- Axle on which a spool of welding wire turns beside a robot.
- Datum: the hanger's upright face. An M12 × 30 screw comes through the hanger, 6.35 mm thick, on the spindle's axis.
- Spool: plastic, 15.7 kg with its wire, bore 50.5 to 53 mm, 100 to 103 mm wide. Its inner cheek must run 42 mm from the datum.
- A sprung brake cap presses on the outer cheek through a felt washer, 6 mm thick and squeezed to 5.7 mm. An M8 × 40 screw on the axis holds it, its head seated 171.3 mm from the datum, with 6 mm more travel for setting.
- An 8 × 20 mm steel pin, 15 mm off the axis, keeps the cap from turning. It is pressed in by half its length, and the cap's underside is at 147.7 mm.
- Slow turning, unlubricated, with dust.
- One per robot, 400 a year.

The spool's weight acts 92 mm out and makes 15.7 × 9.81 × 0.092 = 14 N m. That is little for any metal, so the choice falls on 6061 bar, which turns fast and stands the spool's slow rubbing without a coating.

The journal is 50 mm, which leaves 0.5 mm of play in the tightest spool. A 62 mm collar ends at 42 mm and sets the spool's place. The foot is 40 mm across; its edge needs only 0.75 kN from the M12 to keep from tipping.

The spindle is 144 mm long, so its end stays 3.7 mm short of the cap and the cap can follow a worn brake. The last 8 mm taper to 44 mm, to guide a heavy spool on. Threads go 27 mm deep at the foot and 21 mm at the end, which covers the brake's setting. The pin's hole is reamed 10 mm deep.

The model, in CadQuery:

```python
"""Spool spindle, drawn upright: its foot stands on z = 0, the hanger's face, and z runs out along the axis, which lies level in use."""

import math
import cadquery as cq

PITCH = {3: 0.5, 4: 0.7, 5: 0.8, 6: 1, 8: 1.25, 10: 1.5, 12: 1.75, 16: 2}
TAP_DRILL = {3: 2.5, 4: 3.3, 5: 4.2, 6: 5, 8: 6.8, 10: 8.5, 12: 10.2, 16: 14}
WASHER = {8: (8.4, 16, 1.6), 10: (10.5, 20, 2), 16: (17, 30, 3)}  # ISO 7089
LEAD = 0.5  # lead-in chamfer
DOWEL = 8
DOWEL_LENGTH = 20
SPOOL_WIDTH = 100
HANGER_THICK = 6.35
SPINDLE_D, SPINDLE_NECK, SPINDLE_LENGTH, DRAG_WASHER, DRAG_SQUEEZE = 50, 42, 144, 6, 0.3
SPINDLE_BOLT = (12, 30, HANGER_THICK)  # thread, screw length, thickness under the head
CAP_AT = SPINDLE_NECK + SPOOL_WIDTH + DRAG_WASHER - DRAG_SQUEEZE
CAP_FLOOR = 6
CAP_PIN = [(15, 0)]
BRAKE_FITTED = 16
CAP_BOLT = (8, 40, CAP_AT - SPINDLE_LENGTH + CAP_FLOOR + BRAKE_FITTED + WASHER[8][2])
CAP_THREAD = (CAP_BOLT[0], CAP_BOLT[1] + 6, CAP_BOLT[2])  # room to set the brake


def thread_depth(m, length, grip):
    return math.ceil(length - grip + 1.6 * PITCH[m])


def tapped(face, bolt):
    """The threads under a joint face."""
    m = bolt[0]
    depth = thread_depth(*bolt)
    return face.cboreHole(TAP_DRILL[m], m, depth, depth + 2 * PITCH[m])


SPINDLE_PROFILE = [
    (0, 0),
    (20 - 1, 0),
    (20, 1),
    (20, SPINDLE_NECK - 8),
    (31 - 1, SPINDLE_NECK - 8),
    (31, SPINDLE_NECK - 8 + 1),
    (31, SPINDLE_NECK - LEAD),
    (31 - LEAD, SPINDLE_NECK),
    (SPINDLE_D / 2, SPINDLE_NECK),
    (SPINDLE_D / 2, SPINDLE_LENGTH - 8),
    (SPINDLE_D / 2 - 3, SPINDLE_LENGTH),
    (0, SPINDLE_LENGTH),
]

spindle = cq.Workplane("XZ").polyline(SPINDLE_PROFILE).close().revolve(360, (0, 0, 0), (0, 1, 0))
spindle = tapped(spindle.faces("<Z").workplane(origin=(0, 0, 0)), SPINDLE_BOLT)
spindle = tapped(spindle.faces(">Z").workplane(origin=(0, 0, SPINDLE_LENGTH)), CAP_THREAD)
spindle = (
    spindle.faces(">Z")
    .workplane(origin=(0, 0, SPINDLE_LENGTH))
    .pushPoints(CAP_PIN)
    .hole(DOWEL, DOWEL_LENGTH / 2)
)

result = spindle
```
